- Job: upright of a cabinet's frame. One design serves all six places, so 180 are needed a year.
- Datum: x from the cabinet's middle, y back from its front, z up from the floor, in mm.
- Centres: x ±298.5; y 25, 535 and 725.
- Ends: it stands on a steel plate at z 95. The deck, which is fitted later, has its underside at z 932.
- Outside: flat side sheets lie at x ±323.5.
- Sills and rails up to 50 mm wide meet its sides squarely.
- The middle pair also hold a sheet partition by its edges. Its lower part lies at y 520 to 521.5 and its upper part at y 556 to 557.5.
- Load: at worst the machine's full 220 kg, 2,160 N, on one post.
- Surroundings: indoors, 20 to 25 °C, occasional alkaline splashes.

Six places share one upright, so it should be a plain length of stock with no left or right hand. I saw it from 50 × 50 × 2 mm S235 tube, 837 mm long to fill the height from plate to deck. It is welded in and powder coated with the cabinet.

Strength doesn't decide the section: 2,160 N on 377 mm² is 6 MPa. The neighbours do. Both parts of the partition need a face to be welded to. A 50 mm post covers y 510 to 560 and catches both. A 40 mm post on the same centre would end at y 555 and miss the upper part. Rails 50 mm wide also land on it across their full width, and the side sheets lie flat on its outer face.

It has no holes. The top stays open until the deck goes on, so the tube can breathe during welding and coating.

The model, in CadQuery:

```python
"""Post, drawn lying along x about its own middle; in the cabinet it stands along z."""

import cadquery as cq

BASE_Z, DECK_Z = (90, 95), (932, 935)
POST, TUBE_WALL, TUBE_R = 50, 2, 3


def box_tube(length, w, h):
    """Frame tube along x about the origin, w across y and h high."""
    outer = cq.Workplane("XY").box(length, w, h).edges("|X").fillet(TUBE_R)
    inner = (
        cq.Workplane("XY")
        .box(length, w - 2 * TUBE_WALL, h - 2 * TUBE_WALL)
        .edges("|X")
        .fillet(TUBE_R - TUBE_WALL)
    )
    return outer.cut(inner)


def make_post():
    return box_tube(DECK_Z[0] - BASE_Z[1], POST, POST)


result = make_post()
```
